This piece joins the three legs of a floor lamp and carries the stem of its shade. Take the plane of the hinge axes as datum.

- **Hinges:** three horizontal axes, 120° apart, each 38 mm from the centre and square to its arm, for M5 screws. Each leg has a fork 45.2 mm wide inside, bare, which needs flat flanks from 25 mm out. Tightening the screw must grip the fork.
- **Leg tops:** they swing round each axis at a distance of 12 mm, from plumb to past horizontal.
- **Stem:** its 12 mm shoulder stands 16 mm above datum. An M10 x 1 thread reaches 23 mm below the shoulder and takes an 18 mm washer, 0.9 thick, and a 3 mm nut. Leave at least 6 mm of thread below the nut.

Expect 100 N along a leg and 2.8 N m from the stem. Both hub and forks get 0.06 mm of coating. Indoor use; 20,000 a year.

Three hinge seats and a stem seat have to stay true to one another, so I make them one die casting in aluminium A380, with 2.5 mm walls and an open underside. At 20,000 a year the die pays.

The arms are 44.8 mm wide at the rim. That leaves 0.4 mm in the fork, or 0.16 mm once both are coated, so the screw can draw the fork tight. A cross rib 7 mm inboard of each screw keeps the flanks from being squeezed in.

Each arm ends 7 mm past its axis and 8 mm below it. The furthest corner is 10.6 mm away, so the leg top clears it by 1.4 mm. Flank radii of 20 mm end about 24.5 mm from the centre, before the forks begin.

The boss is 32 mm across and cored out round an 18 mm seat, which avoids a thick lump. Boss and roof are 12.5 mm deep together, leaving 6.6 mm of thread below the nut. Draft is 1.5° outside and 3° on the core. The hinge holes are drilled after casting.

The part in CadQuery (millimetres):

```python
"""Hub. Origin: on the stem's axis at the top of the arms, 6 above the plane of the hinge axes; z points up."""

import math
import cadquery as cq

LEG_AZIMUTHS = (210, 330, 90)
HINGE_R = 38
HINGE_HOLE = 5.3
HINGE_PLAY = 0.4  # hub between the ears, 0.16 once coated; the hinge screw draws the ears onto it
LEG_W = 45
BAND_W = LEG_W + 0.2  # inside the fork, which also fits round the leg, with room for powder and lacquer
HUB_H, HUB_ABOVE, HUB_REACH = 14, 6, 45  # its top lies HUB_ABOVE over the hinges
HUB_FLANK_R, HUB_CORNER_R, HUB_EDGE_R = 20, 4.5, 3.5
HUB_T, DRAFT, CORE_DRAFT, CAST_R = 2.5, 1.5, 3, 0.8  # die casting
TIE_R, TIE_T, TIE_H = 31, 1.5, 9  # a rib beside each hinge screw takes its pull
BOSS_D, BOSS_H = 32, 10
NUT_SEAT_D = 18  # inside the boss
STEM_HOLE = 10.2
HUB_W = BAND_W - HINGE_PLAY


def hub_outline(inset=0):
    reach, half = HUB_REACH - inset, HUB_W / 2 - inset
    points = []
    for azimuth in LEG_AZIMUTHS:
        a = math.radians(azimuth)
        for x, y in ((reach, -half), (reach, half), (half / math.tan(math.pi / 3), half)):
            points.append((x * math.cos(a) - y * math.sin(a), x * math.sin(a) + y * math.cos(a)))
    return (
        cq.Sketch()
        .polygon(points + points[:1])
        .vertices()
        .filter(lambda v: v.Center().Length < HUB_REACH)
        .fillet(HUB_FLANK_R + inset)
        .reset()
        .vertices()
        .filter(lambda v: v.Center().Length > HUB_REACH)
        .fillet(HUB_CORNER_R - inset)
        .reset()
    )


def hub_form(inset, angle):
    """The three arms, outside or inside, as a solid below z = 0."""
    return (
        cq.Workplane("XY", origin=(0, 0, -HUB_H))
        .placeSketch(hub_outline(inset))
        .extrude(HUB_H - inset, taper=angle)
        .faces(">Z")
        .edges()
        .fillet(HUB_EDGE_R - inset)
    )


def hub_outside():
    boss = cq.Workplane("XY").circle(BOSS_D / 2).extrude(BOSS_H, taper=DRAFT)
    return (
        hub_form(0, DRAFT)
        .union(boss)
        .edges("%CIRCLE")
        .filter(lambda e: e.IsClosed())
        .fillet(CAST_R)
    )


def beside_tie(edge):
    """Whether an edge of the room runs up or over the side of a rib."""
    c = edge.Center()
    return c.z > 0.1 - HUB_T - TIE_H and any(
        abs(c.x * math.cos(math.radians(a)) + c.y * math.sin(math.radians(a)) - TIE_R) < TIE_T
        for a in LEG_AZIMUTHS
    )


def hub_room():
    """What the core leaves hollow."""
    lean, seat = math.tan(math.radians(CORE_DRAFT)), BOSS_H + HUB_T
    room = hub_form(HUB_T, CORE_DRAFT)

    foot, root = TIE_T / 2, TIE_T / 2 + TIE_H * lean
    tie = (
        cq.Workplane("XZ")
        .polyline([
            (TIE_R - foot, -HUB_T - TIE_H),
            (TIE_R + foot, -HUB_T - TIE_H),
            (TIE_R + root, -HUB_T),
            (TIE_R - root, -HUB_T),
        ])
        .close()
        .extrude(HUB_W / 2, both=True)
    )
    for a in LEG_AZIMUTHS:
        room = room.cut(tie.rotate((0, 0, 0), (0, 0, 1), a))
    room = room.edges().filter(beside_tie).fillet(CAST_R)

    # the boss is cored out round the nut's seat
    inner, outer = NUT_SEAT_D / 2, BOSS_D / 2 - HUB_T
    profile = (
        cq.Sketch()
        .polygon([
            (inner, -HUB_T),
            (outer, -HUB_T),
            (outer - BOSS_H * lean, BOSS_H - HUB_T),
            (inner + BOSS_H * lean, BOSS_H - HUB_T),
            (inner, -HUB_T),
        ])
        .vertices(">Y")
        .fillet(CAST_R)
        .reset()
    )
    groove = cq.Workplane("XZ").placeSketch(profile).revolve(360, (0, 0, 0), (0, 1, 0))
    stem = (
        cq.Workplane("XY", origin=(0, 0, -HUB_T))
        .circle(STEM_HOLE / 2 + seat * lean)
        .extrude(seat, taper=CORE_DRAFT)
    )
    return room.union(groove).union(stem)


hub = hub_outside().cut(hub_room())
hinge_hole = (
    cq.Workplane("XZ", origin=(HINGE_R, 0, -HUB_ABOVE))
    .circle(HINGE_HOLE / 2)
    .extrude(BAND_W / 2, both=True)
)
for a in LEG_AZIMUTHS:
    hub = hub.cut(hinge_hole.rotate((0, 0, 0), (0, 0, 1), a))

result = hub
```
